- Passes the pull of a sliding rod to the crank that bends a prosthetic finger.
- 120 pieces a year.
- Datum: the crank pin's centre, with the link lying along x.
- Crank pin: 2 mm, 6.5 mm from the knuckle's axis. It turns about 90° in the link.
- Rod pin: 2.5 mm journal, 17 mm from the crank pin. The link tilts up to 19° on it.
- Lane for the link: 1.8 mm wide. Round the crank pin nothing may reach further than 9.3 mm from the knuckle's axis.
- With the finger fully bent, a guide's face stands 2.1 mm behind the rod pin's centre. The link's end may stop there, but not reach past it.
- Load: 340 N of tension when a closed fingertip is tugged; 166 N from the drive.
- Dry, greased, no regular service.

This is a flat tension member with two pivots, so I cut it by laser from 1.5 mm spring steel 301 and finish the holes in a jig. The thickness leaves 0.3 mm in the 1.8 mm lane.

The holes are 2.05 and 2.55 mm, a running clearance of 0.05 mm on each pin. Both eyes have a radius of 2.1 mm. At the rod that makes the eye the stop for the fully bent finger, so no separate stop is needed. At the crank it reaches 6.5 + 2.1 = 8.6 mm from the knuckle's axis, inside the 9.3 allowed.

The weakest section is beside the larger hole: (4.2 - 2.55) x 1.5 = 2.5 mm², or about 137 MPa at 340 N. The waist is 2.8 mm wide and sees 81 MPa. Both are far below what spring strip bears.

The model, in FreeCAD:

```python
"""Drive link."""

import math
import FreeCAD as App
import Part
from FreeCAD import Vector

RUN = 0.05
PIN_SHOULDER = 0.5
LINK_PIN = 2
LINK_T = 1.5
DRIVE_LINK = 17
CRANK_EYE = 2.1


def flank(run):
    """Where the flank leaves the eye (x, y) and where it meets the waist (x), from the eye's centre."""
    spread = math.acos((radius - waist / 2) / run)
    x, y = radius * math.cos(spread), radius * math.sin(spread)
    return x, y, (radius - waist / 2 * math.sin(spread)) / math.cos(spread)


def eye(x, y, d):
    return Part.makeCylinder(d / 2, 4, Vector(x, y, 3), Vector(0, 0, -1))


length = DRIVE_LINK
holes = [eye(0, 0, LINK_PIN + RUN), eye(length, 0, LINK_PIN + PIN_SHOULDER + RUN)]
radius = CRANK_EYE
waist = 2.8

x0, y0, neck0 = flank(3)
x1, y1, neck1 = flank(2.5)
top = [
    Vector(x0, y0, 0),
    Vector(neck0, waist / 2, 0),
    Vector(length - neck1, waist / 2, 0),
    Vector(length - x1, y1, 0),
]
bottom = [Vector(p.x, -p.y, 0) for p in reversed(top)]

outline = Part.Wire(
    Part.makePolygon(top).Edges
    + [Part.Arc(top[-1], Vector(length + radius, 0, 0), bottom[0]).toShape()]
    + Part.makePolygon(bottom).Edges
    + [Part.Arc(bottom[-1], Vector(-radius, 0, 0), top[0]).toShape()]
)
piece = Part.Face(outline).extrude(Vector(0, 0, LINK_T))

result = piece.cut(holes)
Part.show(result)
```
